A robot vacuum's station sucks dust into a bag that stands in a well, and this lid closes the well; owners lift it off by hand every couple of months, and we need 50,000 a year. The well's mouth is 122 x 242 mm with 16 mm corners, in a flat deck, and a foam ring of 3 x 3 mm has to seal against the mouth's wall with 0.9 mm of squeeze while the motor draws up to 20 kPa. Measured from the mouth's centre and the deck's face, there is 9 mm of room above (only 5.5 mm from 89 mm toward the rear, where ribs of the station's own lid hang lower) and 20 mm below down to the bag, except that the bag's handle stands up to deck level from 45 to 73 mm toward the rear and from 2 to 56 mm to the right.

Suction pulls the lid down with 0.02 x 122 x 242 = 590 N, so it needs no latch, only a rim to rest on and enough stiffness. The plate overlaps the mouth by 2.5 mm all round and is 3.5 mm thick. A plain strip across the short span then sees 0.02 x 122² / 8 = 37 N mm per mm, or 18 MPa, which ABS stands.

Alone it is not stiff enough, though. With ABS at 2300 MPa that strip would sag 5 x 0.02 x 122⁴ / (384 x 2300 x 3.5³ / 12) = 7 mm, and the plate, held on all four sides, still some 4 mm over the bag's handle, which stands at deck level and would be pressed down. So there are four ribs under the plate, 2 mm thick and 16 mm deep, across the short span from skirt to skirt: two in line with the wells' end walls, 41 mm from the centre, and two at 77 mm. They end 4 mm above the bag and pass the handle in front and behind. A rib with its share of the plate has about 2400 mm⁴ and bears up to 1.2 N/mm, so it sees 13 MPa and sags 5 x 1.2 x 122⁴ / (384 x 2300 x 2400) = 0.6 mm. Over the handle the plate is hollowed 1.5 mm deep from below. The 2 mm left there sag another 5 x 0.02 x 36⁴ / (384 x 2300 x 2³ / 12) = 0.3 mm between the ribs, so 0.6 mm stays free above the handle.

A skirt 6 mm deep and 1.5 mm thick sits 2.1 mm inside the mouth, so the 3 mm foam round it is squeezed by 0.9.

A handle on top would use up the room there, so I sink two finger wells, 17.5 mm deep, and leave a 19 mm bridge to pinch. They stop 42 mm from the centre, short of the bag's handle. Their floors are only 2 mm thick, and how they share the bending is to be tested under suction. It is injection moulded, gated between the wells.

The part in FreeCAD (millimetres):

```python
"""Bag lid, as it lies in the station: the mouth's centre is at x 129, y 135 and the deck's face at z 438; x runs to the right, y to the rear."""

import math

import FreeCAD as App
import Part
from FreeCAD import Vector

DRAFT, WALL = 0.6, 2.0
SIDES = (1, -1)
FOAM, SQUEEZE = 3, 0.9  # thickness of the foam ring, and how far the mouth's wall squeezes it
THICK = 2.5
CHAMBER = (68, 190, 14, 256)
CHAMBER_DECK = 438
CHAMBER_WALL = 3.5
RIBS, RIB_DEEP = (-77, -40.7, 40.7, 77), 16  # places from the mouth's centre; the inner two run into the wells' end walls


def rect(box, r, z):
    x0, x1, y0, y1 = box
    if not r:
        return Part.makePolygon([Vector(x0, y0, z), Vector(x1, y0, z), Vector(x1, y1, z), Vector(x0, y1, z), Vector(x0, y0, z)])
    corners = ((x1 - r, y0 + r, 270), (x1 - r, y1 - r, 0), (x0 + r, y1 - r, 90), (x0 + r, y0 + r, 180))
    arcs = [Part.makeCircle(r, Vector(cx, cy, z), Vector(0, 0, 1), a, a + 90) for cx, cy, a in corners]
    edges = []
    for arc, following in zip(arcs, arcs[1:] + arcs[:1]):
        start = arc.valueAt(arc.LastParameter)
        end = following.valueAt(following.FirstParameter)
        edges += [arc, Part.makeLine(start, end)]
    return Part.Wire(edges)


def grown(box, by):
    return box[0] - by, box[1] + by, box[2] - by, box[3] + by


def prism(box, r, z0, z1, draft=DRAFT):
    """A block with rounded corners from z0 to z1; it narrows on the way by the draft."""
    box = (*sorted(box[:2]), *sorted(box[2:]))
    by = abs(z1 - z0) * math.tan(math.radians(draft))
    return Part.makeLoft([rect(box, r, z0), rect(grown(box, -by), r - by if r else 0, z1)], True, True)


def sink(body, outer, outer_r, inner, inner_r, under, floor, top):
    """A tray that hangs from a deck: its floor is as thick as a wall."""
    body = body.fuse(prism(outer, outer_r, under + 0.5, floor - WALL))
    return body.cut(prism(inner, inner_r, top, floor))


def lid_skirt(mouth, r, rim, deep):
    """What a lid's seal lies round, in a mouth of these inner sizes."""
    inset = FOAM - SQUEEZE
    outer = prism(grown(mouth, -inset), r - inset, rim, rim - deep)
    # the opening widens on the way down, so that the skirt's wall narrows
    inner = prism(grown(mouth, -inset - 1.5), max(r - inset - 1.5, 0), rim, rim - deep, -DRAFT)
    return outer.cut(inner)


x, y, top = sum(CHAMBER[:2]) / 2, sum(CHAMBER[2:]) / 2, CHAMBER_DECK + CHAMBER_WALL

lid = prism(grown(CHAMBER, THICK), 16 + THICK, CHAMBER_DECK, top)
lid = lid.fuse(lid_skirt(CHAMBER, 16, CHAMBER_DECK, 6))
for rib in RIBS:  # from skirt to skirt, against the suction
    lid = lid.fuse(prism((CHAMBER[0] + 3, CHAMBER[1] - 3, y + rib - 1, y + rib + 1), 0, CHAMBER_DECK + 0.5, CHAMBER_DECK - RIB_DEEP))
lid = lid.cut(prism((x + 1, x + 57, y + 44, y + 74), 2, CHAMBER_DECK, top - WALL))  # room over the bag's handle
for s in SIDES:  # finger wells
    outer = (x + 7 * s, x + 36 * s, y - 42, y + 42)
    inner = (x + 9.6 * s, x + 33.4 * s, y - 39.4, y + 39.4)
    lid = sink(lid, outer, 10, inner, 7.4, CHAMBER_DECK, CHAMBER_DECK - 14, top)

result = lid.removeSplitter()
Part.show(result)
```
